When the carriage of a wall printer overruns at the bottom of its mast, it must land on a rubber buffer 15 mm high and 15 mm across, with an 8 mm long M4 stud. This part carries that buffer above the mast's 10 mm foot plate, which has a single countersunk M8 hole from below, and the carriage's underside has to be caught 164 mm above the plate's top, directly over that hole. The stalled lift drive and the carriage's weight together press down with about 710 N; 200 a year.

All the load comes straight down one axis, so a post is enough. Subtracting the buffer from the catching height leaves 164 - 15 = 149 mm, and I saw that from 20 mm square 6061 bar. The section gives the 15 mm buffer a full seat, and the stress at the tapped foot is only 710 / 350 = 2 MPa.

Both ends are tapped on the centre line, in a jig. The foot has an M8 thread 23 mm deep: a 30 mm countersunk screw through the 10 mm plate enters it by 20 mm and can't bottom out. The top has an M4 thread 11 mm deep for the buffer's 8 mm stud. A bent sheet bracket would also reach the height, but it would need bending and at least two screws to do the same job.

The part in build123d (millimetres):

```python
"""Stop block."""

import math
from functools import cache
from build123d import *

X, Y, Z = Vector(1, 0, 0), Vector(0, 1, 0), Vector(0, 0, 1)


def moved(points, by):
    return [Vector(p) + by for p in points]


PITCH = {3: 0.5, 4: 0.7, 5: 0.8, 6: 1, 8: 1.25}
TAP_DRILL = {3: 2.5, 4: 3.3, 5: 4.2, 6: 5, 8: 6.8}
BAR = 30
DECK_T = 8
BUFFER = 15
FRAME_Z = 123
DECK_TOP = FRAME_Z + BAR / 2 + DECK_T
FOOT_T = 10
MAST_Z = DECK_TOP + FOOT_T
LOWER_L, UPPER_L = 1440, (1045, 1010)
JOINT_Z = MAST_Z + LOWER_L
MAST_TOP = JOINT_Z + UPPER_L[1]
STOP_BLOCK_W = 20
CARRIAGE = Vector(32, 305, 1485)
HOOD_H = 130
ROOF = HOOD_H / 2
HOLDER_TOP = 137
LIFT_RANGE = (-1100, MAST_TOP - BUFFER - CARRIAGE.Z - HOLDER_TOP)
STOP_BLOCK_H = CARRIAGE.Z - ROOF + LIFT_RANGE[0] - BUFFER - MAST_Z
CUT, STANDING = Mode.SUBTRACT, (Align.CENTER, Align.CENTER, Align.MIN)


def plane(at=(0, 0, 0), way=Z, across=None):
    """A work plane that faces along way, with its x along across."""
    return Plane(origin=at, x_dir=across if across is not None else Y if abs(way.X) > 0.5 else X, z_dir=way)


def spots(points, way=Z, across=None):
    return [plane(p, way, across).location for p in points]


def rods(points, way, d, length, mode=Mode.ADD):
    with Locations(*spots(points, way)):
        Cylinder(d / 2, length, align=STANDING, mode=mode)


def holes(points, way, d, depth):
    rods(points, way, d, depth, CUT)


def blind(points, way, d, depth):
    """Holes that end in the drill's point."""
    holes(points, way, d, depth)
    with Locations(*spots(moved(points, way * depth), way)):
        Cone(d / 2, 0, d / 2 / math.tan(math.radians(59)), align=STANDING, mode=CUT)


def tapped(points, way, d, depth):
    """Blind threads, drilled three pitches deeper."""
    holes(points, way, d, depth)
    blind(points, way, TAP_DRILL[d], depth + 3 * PITCH[d])


@cache
def make_stop_block():
    with BuildPart() as piece:
        Box(STOP_BLOCK_W, STOP_BLOCK_W, STOP_BLOCK_H, align=STANDING)
        tapped([Z * 0], Z, 8, 23)
        tapped([Z * STOP_BLOCK_H], -Z, 4, 11)
    return piece.part


result = make_stop_block()
```
